The head of a classroom robot is a card box whose rear flap ends in a tab, 24 mm wide at its root, that folds flat onto the top flap. Something thin must lock the two together, hold while the head turns, and let go when a pupil lifts the tab.

Take the rear edge of the slot in the top flap as datum. The slot is 22 mm long and 2 mm wide, through 1.5 mm card. Behind it, the tab's underside offers 6.2 mm for fixing. The space below the slot is free for 30 mm. The lock must find its way in without tools and survive repeated folding at the slot's edge. One piece.

A lock that folds round the slot's edge each time has to be thin and tough, so I cut it from 0.3 mm kraft liner, not from the box's card.

The strip is 15 mm wide. Its first 6.15 mm is glued under the tab, up to the slot's edge; from there it folds down.

Two barbs hold it. They measure 23.5 mm across, 0.75 mm past each end of the slot, and their points begin 2 mm below the fold, just under the 1.5 mm flap. From one barb's point to the opposite side of the strip is 19.25 mm, so they pass the 22 mm slot one after the other. A 7 mm ramp leads each in, and their sloping backs let them draw out when the tab is lifted.

The end curls 45° at a 14 mm radius and narrows over the last millimetre, to find the slot.

The part in OpenSCAD (millimetres):

```openscad
/*
Tongue, drawn unfolded and upside down: z points down to the top flap, and the face at z = 0 is glued to the tab.
Its origin is where its glue ends, over the slot's rear edge. It folds down round that edge, which keeps the rear flap shut;
its barbs go through one after the other and catch under the top flap. Lifting the lock tab's tip draws them out again.
*/

$fn = 360;
eps = 0.01;

CARD = 1.5;
FOLD_R = CARD;
BEND = CARD + FOLD_R;  // what a square crease takes from each panel
GLUE = 0.05;  // glue line of a tab that lies on its own blank
HEAD = 50;  // a cube when shut
SLOT = [22, 2];
SLOT_BACK = 8;  // and its middle from the top flap's free edge
TOP_SHORT = 0.6;  // the top flap ends so far before the side walls, clear of the lock tab's round crease
// a strip of kraft liner, glued on after folding, and its straight length
TONGUE_T = 0.3;
TONGUE_W = 15;
TONGUE_FLAT = 15;
// degrees, radius, and a tapered lead-in
TONGUE_CURL = 45;
TONGUE_CURL_R = 14;
TONGUE_TIP = 1;
// past each end of the slot; along the tongue: its back, its point, its lead-in
BARB = 0.75;
BARB_AT = 2;
BARB_LAND = 1;
BARB_RAMP = 7;
HEAD_FLAT = HEAD - 2 * BEND;
SIDE_D = HEAD - BEND - CARD - GLUE;  // side walls and top flap, from their creases to the rear flap
TOP_L = SIDE_D - TOP_SHORT;
TONGUE_LAP = HEAD_FLAT - TOP_L + SLOT_BACK - SLOT[1] / 2;  // glued under the lock tab, from its crease to the slot's rear edge

neck = TONGUE_W / 2;
point = SLOT[0] / 2 + BARB;

// A point of the side view, at radius r and angle a round the curl, and then straight on
function curl(r, a, on = 0) = [
    TONGUE_FLAT + r * sin(a) + on * cos(a),
    -TONGUE_CURL_R + r * cos(a) - on * sin(a)
];

// The strip from the side: flat, curl and tip
module side_view() {
    outer = TONGUE_CURL_R + TONGUE_T;
    steps = ceil($fn * TONGUE_CURL / 360);
    polygon(concat(
        [[-TONGUE_LAP, 0], [-TONGUE_LAP, TONGUE_T]],
        [for (i = [0 : steps]) curl(outer, TONGUE_CURL * i / steps)],
        [curl(outer, TONGUE_CURL, TONGUE_TIP), curl(TONGUE_CURL_R, TONGUE_CURL, TONGUE_TIP)],
        [for (i = [steps : -1 : 0]) curl(TONGUE_CURL_R, TONGUE_CURL * i / steps)]
    ));
}

// The panel past the curl
module beyond() {
    translate([0, TONGUE_FLAT, -TONGUE_CURL_R])
        rotate([-TONGUE_CURL, 0, 0])
            translate([0, 0, TONGUE_CURL_R])
                children();
}

module barbs() {
    linear_extrude(TONGUE_T)
        for (m = [0, 1])
            mirror([m, 0])
                polygon([
                    [0, 0],
                    [neck, 0],
                    [point, BARB_AT],
                    [point, BARB_AT + BARB_LAND],
                    [neck, BARB_AT + BARB_LAND + BARB_RAMP],
                    [0, BARB_AT + BARB_LAND + BARB_RAMP]
                ]);
}

// What the taper takes from both corners of the tip
module tip_corners() {
    translate([0, 0, -eps])
        linear_extrude(TONGUE_T + 2 * eps)
            for (m = [0, 1])
                mirror([m, 0])
                    polygon([
                        [neck + eps, -eps],
                        [neck + eps, TONGUE_TIP + eps],
                        [neck - TONGUE_TIP - eps, TONGUE_TIP + eps]
                    ]);
}

module tongue() {
    difference() {
        rotate([90, 0, 90])
            linear_extrude(TONGUE_W, center = true)
                side_view();
        beyond() tip_corners();
    }
    barbs();
}

tongue();
```
